A solar-table cleaning robot needs a removable weather cover for its upper half, which also carries its charging panels. X counts from the centre plane, Y up the slope from the table's middle, Z from the module frames.

- Supports at Y 100, 770 and 1400: faces at X ±228.8 and Z 200.8, M5 side nuts at Z 75.
- Clear two 40 mm square beams centred at X ±152, Z 144, wheels reaching X ±223, and 10 mm steps in the frames.
- Three 1.8 kg panels, centred at Y 297, 830 and 1363. Threads M5, 264 (X) x 240; lengths vary by 1.5. M12 lead sockets at X 110, 160 down-slope of each centre.
- Butt joint at Y -45, 2 wide.
- An end cover laps over from Y 1668 to 1750. M5 screws: X ±92, Y 1727 on top; Y 1700, Z 75 at the sides.
- Lifts off over a 23 mm antenna at X -60, Y 1726.
- Sun, rain, sand. 300 a year.

The cover must be light enough to lift off and must shed rain. I fold it from 1.2 mm 5052 and powder-coat it. It weighs about 4 kg; 1 mm steel would weigh about 10. The three panels are screwed on from beneath and come off with it, which adds 5.4 kg: about 9.5 kg to lift, against 15.5 in steel. At 1.79 m long, it is best lifted by two people.

Four long bends give a flat top for the panels, two 48° chamfers and two upright sides. The chamfers pass the beams' corners with more than 4 mm to spare. The inner faces lie on the supports, which makes it 460 mm wide outside. The lower edges stop at Z 18, 8 mm above the highest step.

The panel holes are slots, 10 x 6, long in Y, so panels of slightly different length still bolt on. The antenna hole is 27 mm, which leaves 2 mm all round for lifting the hood. For the end cover's screws there are 6.4 mm side holes for press-in nuts and 7.1 mm top holes for standoffs. All holes are laser-cut before folding.

The model, in CadQuery:

```python
"""Upper hood."""

import math
import cadquery as cq

HOOD_W, HOOD_TOP, HOOD_H, HOOD_FOOT, HOOD_CHAMFER = 460, 290, 202, 18, 48
HOOD_T, HOOD_R = 1.2, 5
SEAM_Y = -45
HOOD_HIGH_Y = 1746
SEAM_GAP = 2
LAP_POST_D = 7.1
COVER_SCREW_X, COVER_SCREW_Y = 92, 1727
SIDE_SCREW_Z = 75
HIGH_LAP_Y = 1700
ANTENNA_X = -60
ANTENNA_Y = 1726
ANTENNA_HOLE = 27
PANEL_L = 530
PANEL_GAP, PANEL_SLOT = 3, (10, 6)  # take panels and hole patterns that are 1.5 off their length
PANEL_Y = [830 + k * (PANEL_L + PANEL_GAP) for k in (-1, 0, 1)]
PANEL_SCREWS = (264, 240)
PANEL_LEAD_X = 110
PANEL_LEAD_Y = -160
PANEL_SOCKET_D = 12
RIB_Y = (-1400, -1150, -130, 100, 770, 1400)
CLEAR = {3: 3.2, 4: 4.5, 5: 5.5, 6: 6.6, 8: 9}  # clearance holes
CLINCH_HOLE = 6.4
SIDES = (-1, 1)


def corners(w, l, centre=(0, 0)):
    return [(centre[0] + sx * w / 2, centre[1] + sy * l / 2) for sy in SIDES for sx in SIDES]


def hood_outline(grow=0, side=0):
    """The hood's outer section from left to right; top and chamfers moved out by grow, the side walls by side."""
    half, top = HOOD_W / 2 + side, HOOD_H + grow
    flat = HOOD_TOP / 2 + grow * math.tan(math.radians(HOOD_CHAMFER / 2))
    shoulder = top - (half - flat) * math.tan(math.radians(HOOD_CHAMFER))
    return [(-half, HOOD_FOOT), (-half, shoulder), (-flat, top), (flat, top), (half, shoulder), (half, HOOD_FOOT)]


def hood_block(points, y0, y1, r):
    """A solid block under a line of points from y0 to y1, with bends of radius r."""
    return (
        cq.Workplane("XZ", origin=(0, y1, 0))
        .polyline(points).close()
        .extrude(y1 - y0)
        .edges("|Y and (not <Z)").fillet(r)
    )


def hood_shell(y0, y1):
    """A hood from y0 to y1, with the holes for the ribs under it."""
    outer = hood_block(hood_outline(), y0, y1, HOOD_R + HOOD_T)
    inner = hood_block(hood_outline(-HOOD_T, -HOOD_T), y0, y1, HOOD_R)
    return (
        outer.cut(inner)
        .copyWorkplane(SIDE_PLANE)
        .pushPoints([(y, SIDE_SCREW_Z) for y in RIB_Y if y0 < y < y1])
        .hole(CLEAR[5])
    )


SIDE_PLANE = cq.Workplane("YZ", origin=(HOOD_W / 2, 0, 0))
TOP_PLANE = cq.Workplane("XY", origin=(0, 0, HOOD_H))

hood = (
    hood_shell(SEAM_Y + SEAM_GAP / 2, HOOD_HIGH_Y)
    .copyWorkplane(SIDE_PLANE)
    .pushPoints([(HIGH_LAP_Y, SIDE_SCREW_Z)])
    .hole(CLINCH_HOLE)
    .copyWorkplane(TOP_PLANE)
    .pushPoints([(s * COVER_SCREW_X, COVER_SCREW_Y) for s in SIDES])
    .hole(LAP_POST_D)
    .copyWorkplane(TOP_PLANE)
    .pushPoints([p for y in PANEL_Y for p in corners(*PANEL_SCREWS, (0, y))])
    .slot2D(*PANEL_SLOT, 90)
    .cutBlind(-HOOD_T)
    .copyWorkplane(TOP_PLANE)
    .pushPoints([(PANEL_LEAD_X, y + PANEL_LEAD_Y) for y in PANEL_Y])
    .hole(PANEL_SOCKET_D + 0.5)
    .copyWorkplane(TOP_PLANE)
    .pushPoints([(ANTENNA_X, ANTENNA_Y)])
    .hole(ANTENNA_HOLE)
)

result = hood
```
